Two 1 mm tantalum wires, 2.72 mm apart and on separate circuits of up to 55 V, must pass insulated through the earthed base of a vacuum furnace, with at least 1 megohm to the metal when cold. Measured from the mounting flange, the base has a rear plate at 114 to 115 mm (4.9 mm hole), a floor plate at 144 to 150 mm (4.7 mm hole) and thin shields up to 158.8 mm (4.9 mm holes). A second pair of wires passes in the same way 5.4 mm to the side, centre to centre. The wires' 1.6 mm heads and collars hold the insulator endways; heater bends at about 1600 °C begin at 163 mm, and no oxide may come near them. Yearly need: 400.

One twin-bore tube per pair of wires insulates them from each other and from the base, and keeps their spacing. Alumina is a good insulator in vacuum and is extruded with both bores at once, then fired and cut to length.

The outside is 4.6 mm, 0.1 mm under the tightest hole, because fired ceramic varies by about 1%. It can't grow much: the next tube is 5.4 mm away, and the plates need some metal between the holes. The 1.1 mm bores let the wires slide in. They leave 1.6 mm of ceramic between the wires and 0.4 mm outside them, plenty for 55 V.

The tube runs from 96 to 160 mm, so it is 64 mm long. Its upper end stands 1.2 mm past the last shield, so that no bare wire passes an earthed edge, and stops 3 mm short of the heater bends, where hot alumina could give off oxygen. Its lower end keeps the bare heads 18 mm clear of the rear plate.

CAD program (build123d, mm):

```python
"""Lead tube. Its lower end, 96 mm from the mounting flange, is at z = 0 here."""

from math import radians, sin
from build123d import *

FLOOR_TOP_Z = 150
BASE_SHIELD_T, BASE_SHIELDS = 0.2, 4
TIE_ROD_HOLE = 1.1
SHIELD_SPACER_L = 2
BASE_TOP_Z = FLOOR_TOP_Z + BASE_SHIELDS * (SHIELD_SPACER_L + BASE_SHIELD_T)
BUSH_TOP_Z = BASE_TOP_Z + 1.2  # alumina ends here, short of the heaters
FILAMENT_R = 15.6
RUN_STEP = 10
HAIRPIN_R = FILAMENT_R * sin(radians(RUN_STEP / 2))
LEAD_TUBE_D = 4.6
LEAD_TUBE_Z = 96
LEAD_TUBE_L = BUSH_TOP_Z - LEAD_TUBE_Z
d = LEAD_TUBE_D
bore = TIE_ROD_HOLE
length = LEAD_TUBE_L
bores = 2
pitch = 2 * HAIRPIN_R

with BuildPart() as piece:
    with BuildSketch():
        Circle(d / 2)
        with GridLocations(0, pitch, 1, bores):
            Circle(bore / 2, mode=Mode.SUBTRACT)
    extrude(amount=length)

result = piece.part
```
